We need eight a year of the piece that carries a driven wheel's axle on its leg.

Take the leg's outer face as zero, with positive outward along the axle. The leg is 4 mm sheet with a 62.4 mm hole and four M8 holes on an 88 mm circle, 54° above and below horizontal. Behind it, the gearmotor has a 62.02 mm recess from −4 to −29 and M8 threads in line with those holes.

Inside go two 25 × 52 × 15 mm bearings, starting at −26 and +40, and a 32 × 52 × 7 mm seal starting at +57. The turning hub begins at +68.

The wheel's middle is at +77. Worst load at the tyre, 200 mm below the axle: 1.15 kN upward and 0.8 kN sideways. Mud and water reach the outer end.

The outer bearing takes (1,150 × 95.5 + 800 × 200)/66 = 4.1 kN. Over a 52 × 15 mm seat that is only about 5 MPa, so 6061 aluminium will do and saves weight. Everything important is round, so I turn it from bar in two set-ups and drill the flange in a jig.

The 61.96 mm pilot passes through the leg into the gearmotor's recess and lines up the two. A 110 × 12 mm flange takes the four screws. The 68 mm body leaves an 8 mm wall round the outer bearing and room for the screw heads.

Both seats are bored to 51.98 mm for a press fit. A land of 45 mm bore between them gives each outer ring a shoulder. The outer bore runs on to hold the seal, and the body ends at +65, 3 mm short of the hub.

The model, in OpenSCAD:

```openscad
// Bearing housing.
// About the face that lies on the leg. Bearing seats 52 N7.

$fn = 180;
eps = 0.01;

CLEAR_8 = 9;  // clearance hole, ISO 273
LEG_Y = 298;
WHEEL_BEARING = [25, 52, 15, 33.6];  // 6205: bore, outside, width, inner ring
WHEEL_BEARING_AT = [272, 338];
HOUSING_PILOT = 62;
HOUSING_FLANGE = 110;
HOUSING_T = 12;
HOUSING_BODY = 68;
HOUSING_END = 363;
HOUSING_CIRCLE = 88;
HOUSING_ANGLE = 54;

HOUSING_HOLES = [HOUSING_ANGLE, 180 - HOUSING_ANGLE, 180 + HOUSING_ANGLE, -HOUSING_ANGLE];

module holes(circle_d, angles, d, depth) {
    for (a = angles)
        rotate([0, 0, a])
            translate([circle_d / 2, 0, -eps])
                cylinder(d = d, h = depth + 2 * eps);
}

module bearing_housing() {
    inner = WHEEL_BEARING_AT[0] - LEG_Y;
    outer = WHEEL_BEARING_AT[1] - LEG_Y;
    seat = WHEEL_BEARING[1] / 2 - 0.01;
    end = HOUSING_END - LEG_Y;
    pilot = HOUSING_PILOT / 2 - 0.02;
    rim = HOUSING_FLANGE / 2;
    body = HOUSING_BODY / 2;
    land = seat - 3.5;

    difference() {
        rotate_extrude()
            polygon([
                [seat + 1, inner], [pilot - 1, inner], [pilot, inner + 1], [pilot, 0],
                [rim - 1, 0], [rim, 1], [rim, HOUSING_T - 1], [rim - 1, HOUSING_T],
                [body, HOUSING_T], [body, end - 1], [body - 1, end],
                [seat + 1, end], [seat, end - 1], [seat, outer], [land, outer],
                [land, inner + WHEEL_BEARING[2]], [seat, inner + WHEEL_BEARING[2]], [seat, inner + 1]
            ]);
        holes(HOUSING_CIRCLE, HOUSING_HOLES, CLEAR_8, HOUSING_T);
    }
}

bearing_housing();
```
